- Hinge pin for one side of a hand lever on an underwater vehicle.
- Datum: outer face of the bracket that holds it. The bracket is 30 mm wide and has an 8 mm reamed bore through two walls of 9.5 mm, with an 11 mm slot between.
- In the slot turns a plastic bush, 10.8 mm long, with an 8.1 mm bore that closes to about 8.04 mm when the bush is pressed into the lever.
- It goes in from the outer face, must not work out, and must come out again for service.
- When someone leans on the open lever, the bush presses on it with up to 1.6 kN.
- The lever swings 60 degrees, by hand, a few times a day, in sea water.
- 20 a year.

A plain headed pin with a clip groove goes in from one side and comes out without pressing. It is turned from 316 bar and passivated, because it lives in sea water.

The shank is 7.96 mm: 0.04 mm free in the bracket and about 0.08 mm in the pressed bush, so the lever turns on the plastic. Bending decides the strength. With supports at the middle of each wall, 1.6 kN gives about 6 N m on 49.5 mm³, or 122 MPa, against a yield of about 205.

The head is 12 mm across and 2.5 thick. The groove starts 30.15 mm from it, just beyond the bracket, and is 0.75 mm wide and 6 mm in diameter for a standard clip. The end runs on to 33.5 mm to back the clip up.

The part in CadQuery (millimetres):

```python
"""Pivot pin."""

import cadquery as cq

PIVOT_D = 8
CLEVIS_W = 30


def turned(*profile):
    """The solid that an outline of (radius, z) gives about the z axis."""
    return cq.Workplane("XZ").polyline(profile).close().revolve(360, (0, 0, 0), (0, 1, 0))


BREAK = 0.5
PIN_SHANK, PIN_HEAD, CLIP_GROOVE, PIN_END = PIVOT_D - 0.04, (12, 2.5), (6, 0.75, CLEVIS_W + 0.15), CLEVIS_W + 3.5

(head, high), (d, width, at), r = PIN_HEAD, CLIP_GROOVE, PIN_SHANK / 2

result = turned(
    (0, -high),
    (head / 2, -high),
    (head / 2, 0),
    (r, 0),
    (r, at),
    (d / 2, at),
    (d / 2, at + width),
    (r, at + width),
    (r, PIN_END - BREAK),
    (r - BREAK, PIN_END),
    (0, PIN_END),
)
```
